A battery module hangs inside a plastic hull from the rim of a round service opening. Design the piece that carries it. Origin: the opening's axis, on the hull's seat.

- Opening radius 95 mm. The lid's gasket begins at radius 110.5 mm.
- Four M4 inserts in the seat on a 208 mm circle, at 45 degrees and every 90 degrees on. Moulding scatter moves them 1.24 mm in or out.
- Four posts below at (±76.2, ±44) mm, tapped M4.
- A switch body, 22 mm across, comes down at (0, 84).
- It also carries a 28 mm square antenna at (-28, 42) and a 36 mm round sensor at (36, 42), whose 9 mm plug passes downward.
- Two board screws at (-7, 39) and (63, 39) must be reached from above.
- Load: 1,020 N, up or down. 600 a year.

Everything here lies in one plane, so a flat plate will do: 5052-H32 aluminium, 5 mm thick, laser-cut and tumbled. At radius 109.5 mm it rests on the seat and stays inside the gasket.

Downward, each post pulls 255 N only 7 mm inside the opening's edge. That is 1.8 N·m on about 33 mm of width, or 13 MPa. Rounded gussets give that width at the posts and back up the hull screws.

Upward is the harder case, as the seat no longer helps and only the hull screws hold the plate. Along y, each post pushes 29.5 mm from its screw. That puts up to 7.5 N·m on the bare ring at (±102, 0), which is 15.5 mm wide: 116 MPa. H32 temper typically yields at 193 MPa and holds; annealed 5052, at about 90 MPa, would yield.

The hull screws sit in radial slots, 5 mm wide, that let them follow their inserts 1.5 mm inward. The slots are open to the rim; closed ones would leave a 2 mm web in 5 mm plate.

A 36 mm bar across the ring carries antenna and sensor, with a 10 mm hole for the plug and a 7 mm hole over each board screw. A notch of 16 mm radius clears the switch.

The model, in build123d:

```python
"""Hanger."""

import math
from build123d import *

OPENING_R = 95
HANGER_BOLT_R = 104
HULL_CLEAR = {4: 5, 5: 6}  # wide screw holes, for the hull's scatter
SLOT_TRAVEL = 1.5  # in its radial slot each screw can follow its insert so far in or out as the hull shrinks
BUTTON = (0, 84)
BUTTON_NOTCH_R = 16  # the hanger and the hull's seat are cut back round the switch
GROUPS = 6
PACK_TURN = 270
POST_R = 88
HANGER_T = 5
HANGER_R = 109.5
HANGER_BAR = (24, 60)
HANGER_GUSSETS = (18, 24)
BOARD_AT = (28, 14)
BOARD_HOLES = (70, 50)
SENSOR_AT = (36, 42)


def ring_of(radius, count, start=0):
    """Evenly spaced points of a bolt circle."""
    return [(radius * math.cos(a), radius * math.sin(a)) for a in (math.radians(start + 360 * k / count) for k in range(count))]


HANGER_SCREWS = ring_of(HANGER_BOLT_R, 4, 45)


def disc(d, bore, thickness, holes=(), hole_d=0):
    with BuildPart() as sheet:
        with BuildSketch():
            Circle(d / 2)
            if bore:
                Circle(bore / 2, mode=Mode.SUBTRACT)
            if holes:
                with Locations(*holes):
                    Circle(hole_d / 2, mode=Mode.SUBTRACT)
        extrude(amount=thickness)
    return sheet.part


POSTS = ring_of(POST_R, GROUPS, PACK_TURN)
HANGER_POSTS = [p for p in POSTS if abs(p[0]) > 1]
BOARD_SCREWS = [(BOARD_AT[0] + i * BOARD_HOLES[0] / 2, BOARD_AT[1] + j * BOARD_HOLES[1] / 2) for i in (-1, 1) for j in (-1, 1)]

with BuildSketch() as windows:
    Circle(OPENING_R - 1)
    with Locations(BUTTON):
        Circle(BUTTON_NOTCH_R)
    with Locations((0, sum(HANGER_BAR) / 2)):
        Rectangle(2 * HANGER_R, HANGER_BAR[1] - HANGER_BAR[0], mode=Mode.SUBTRACT)
    for places, gusset in zip((HANGER_POSTS, HANGER_SCREWS), HANGER_GUSSETS):
        with Locations(*places):
            Circle(gusset, mode=Mode.SUBTRACT)
    fillet(windows.vertices(), 3)
with BuildPart() as hanger:
    add(disc(2 * HANGER_R, 0, HANGER_T, HANGER_POSTS, HULL_CLEAR[4]))
    extrude(windows.sketch, amount=HANGER_T, both=True, mode=Mode.SUBTRACT)
    with BuildSketch():  # the screws' slots are open to the rim
        for way in (Vector(p).normalized() for p in HANGER_SCREWS):
            SlotCenterPoint(way * HANGER_R, way * (HANGER_BOLT_R - SLOT_TRAVEL + (HULL_CLEAR[4] - 4) / 2), HULL_CLEAR[4])
    extrude(amount=HANGER_T, mode=Mode.SUBTRACT)
    fillet(hanger.edges().filter_by(Axis.Z).filter_by(lambda e: e.center().length > HANGER_R - 1 and abs(e.center().Y) > 1), 1)
    with Locations(*[p for p in BOARD_SCREWS if p[1] > HANGER_BAR[0]]):  # ways in for the key
        Hole(3.5)
    with Locations(SENSOR_AT):  # the sensor's plug passes here
        Hole(5)

result = hanger.part
```
